- Five leads, together 8.4 mm thick, pass through a hollow reducer in a robot's elbow. This part keeps them off the input shaft, which spins round them at up to 4,700 rpm.
- Datum: the reducer's output face, with two M3 threads, 6.5 mm deep, on a 36 mm circle. The part turns with this face, up to 190° either way, and the leads twist inside it.
- Behind the datum: the shaft, 21 mm inside, from 1 to 53 mm; then a pulley with a 20.5 mm hole; then its screw heads, which end at 59 mm and leave 20 mm free between them.
- Ahead of the datum: the forearm's bore, 48 mm wide for 8 mm, which can centre the part.
- No load but the leads' rubbing. Indoors, grease nearby. 400 a year.

The leads set the inside and the spinning parts set the outside. A 14 mm bore gives the 8.4 mm bundle room to twist. With a 1.5 mm wall the tube is 17 mm outside, which leaves 2 mm to the shaft and 1.5 mm to the screw heads.

It reaches 60 mm back, 1 mm past the last screw head, so no lead can touch one.

Over that length a tilt at the flange would grow, but the flange lies flat on the output face: even 0.1 mm of dirt under one edge moves the free end by only 0.13 mm. A sideways error reaches the free end unchanged. The flange is therefore 47.9 mm across and centres in the forearm's 48 mm bore. Its two holes are 3.4 mm, loose enough to let it settle before the screws are tightened. At 3 mm thick, with 3 mm heads on it, it stays within the 8 mm of bore.

Acetal is slippery, shrugs off grease, and would not score the shaft if it ever touched. The tube is turned from bar, and the flange's mouth has a 1.5 mm chamfer where the leads bend out.

The part in build123d (millimetres):

```python
"""J4 cable tube."""

import math
from collections import namedtuple
from build123d import *

def polar(r, angle):
    return r * math.cos(math.radians(angle)), r * math.sin(math.radians(angle))


def ring(circle, count, first=None):
    """Points on a bolt circle, half a step off the x axis unless first says otherwise."""
    return [polar(circle / 2, (180 / count if first is None else first) + 360 * k / count) for k in range(count)]


LEAD = 0.5  # lead-in chamfer
Reducer = namedtuple("Reducer", "size ratio outside flange body length rear rear_long flange_bolts hub_bolts boss shaft bore grams")
R1 = Reducer(32, 80, 142, 20, 110, 42, 110, 8, (132, 12, 5), (100, 12, 5), 84, 45, 36, 4500)
R4 = Reducer(20, 50, 90, 14, 70, 34, 76, 6, (84, 12, 3), (62, 8, 4), 48, 30, 21, 1380)
TUBES = {R1: (32, 28, 62, 86), R4: (17, 14, R4.boss - 0.1, 60)}
TUBE_FLANGE, TUBE_SCREWS = 3, {R1: 54, R4: 36}


def outline(points, plane=Plane.XY):
    """A polygon; a third number rounds that corner."""
    with BuildSketch() as sketch:
        add(Face(Wire.make_polygon([p[:2] for p in points])))
        for x, y, radius in (p for p in points if len(p) > 2):
            fillet(sketch.vertices().sort_by_distance((x, y, 0))[0], radius)
    return plane * sketch.sketch.face()


def turned(profile, plane=Plane.XY, mode=Mode.ADD):
    """Revolves (radius, height) points about the plane's normal."""
    return revolve(outline(profile, Plane(plane.origin, plane.x_dir, -plane.y_dir)), Axis(plane.origin, plane.z_dir), mode=mode)


def pegs(plane, points, d, depth, mode=Mode.ADD):
    with BuildSketch(plane) as sketch:
        with Locations(*points):
            Circle(d / 2)
    return extrude(sketch.sketch, depth, mode=mode)


CLEAR = {3: 3.4, 4: 4.5, 5: 5.5, 6: 6.6, 8: 9, 10: 11, 12: 13.5}


def tube_ring(unit):
    return ring(TUBE_SCREWS[unit], 2, 0)


def tube_profile(unit):
    outside, bore, flange, long = TUBES[unit]
    return [(bore / 2 + LEAD, -long), (outside / 2 - LEAD, -long), (outside / 2, LEAD - long), (outside / 2, 0), (flange / 2, 0), (flange / 2, TUBE_FLANGE - LEAD),
            (flange / 2 - LEAD, TUBE_FLANGE), (bore / 2 + 1.5, TUBE_FLANGE), (bore / 2, TUBE_FLANGE - 1.5), (bore / 2, LEAD - long)]


unit = R4

with BuildPart() as part:
    turned(tube_profile(unit))
    pegs(Plane.XY, tube_ring(unit), CLEAR[3], TUBE_FLANGE, Mode.SUBTRACT)

result = part.part
```
